A 21 kg battery slides by hand into a steel tray across a vehicle, from the right. It must come to rest with its screw holes over the tray's nuts, and a battery that is put in the wrong way round must be noticed at once.

Measure from the battery's middle when home. It stands on two skids, 5 mm high, that end 278 mm each side; their lower corners are chamfered 6 long by 2 high. The skid 75 mm toward the front is 20 wide, and the one 75 mm toward the rear is 30 wide. The hatch that closes the opening has its inner face 408 mm to the right; the battery's handles reach 280. The tray's floor has drain windows out to 50 mm from its centre line, which must stay open. Expect a shove of 200 N, dirt and water. Quantity: 100 a year.

The two skids differ in width, so one flat piece on the tray's floor can both stop the battery and tell which way round it is. It is cut by laser from 4 mm S235 and welded to the tray.

A 12 mm bar lies across the skids' ends. The chamfer takes the lowest 2 mm, so the skids meet the bar over the 2 mm above it: 200 N on 2 x 50 mm is 2 MPa.

From the bar, two prongs run 140 mm toward the opening, on both sides of the narrow skid. Their slot is 20.5 mm wide and opens to 28.5 at the mouth, so it guides the narrow skid in. The 30 mm skid of a reversed battery can't enter. It stops at the tips, with the handle 280 + 140 = 420 mm out, and the hatch at 408 won't shut.

The prongs are 8 mm wide, and the inner one stays clear of the drain windows.

The part in FreeCAD (millimetres):

```python
"""Battery stop."""

from math import sin, tan

import FreeCAD as App
import Part
from FreeCAD import Vector

SKID_Y = 75
SKID_W = (20, 30)
GUIDE_L, GUIDE_W, GUIDE_T, GUIDE_PLAY = 140, 8, 4, 0.5


def outline(points):
    """A polygon as a face; a third number rounds its corner."""
    turns = []
    for k, p in enumerate(points):
        here = Vector(p[0], p[1], 0)
        a, b = ((Vector(q[0], q[1], 0) - here).normalize() for q in (points[k - 1], points[(k + 1) % len(points)]))
        r, half = sum(p[2:]), a.getAngle(b) / 2
        turns.append((here + a * (r / tan(half)), here + (a + b).normalize() * (r / sin(half) - r), here + b * (r / tan(half))) if r else (here,))
    edges = []
    for turn, following in zip(turns, turns[1:] + turns[:1]):
        if len(turn) == 3:
            edges.append(Part.Arc(*turn).toShape())
        edges.append(Part.LineSegment(turn[-1], following[0]).toShape())
    return Part.Face(Part.Wire(edges))


def make_battery_stop():
    """Ends the battery's way over its screws. The fork takes only the narrow skid, so a battery that is turned round keeps its hatch open.
    x = 0 is the bar's face, 278 to the left of the battery's middle; x points right, to the opening, y to the front, and z = 0 is the tray's floor."""
    slot, reach = (SKID_W[0] + GUIDE_PLAY) / 2, SKID_Y + SKID_W[1] / 2
    prong = [(0, slot), (GUIDE_L - 20, slot), (GUIDE_L, slot + 4, 1), (GUIDE_L, slot + GUIDE_W, 1)]
    near, far = ([(x, SKID_Y + s * y, *r) for x, y, *r in prong] for s in (-1, 1))
    stop = outline([(-12, -reach, 2), (0, -reach, 2), (0, near[-1][1], 2), *near[::-1], *far, (-12, far[-1][1], 2)])
    return stop.extrude(Vector(0, 0, GUIDE_T))


result = make_battery_stop()
Part.show(result)
```
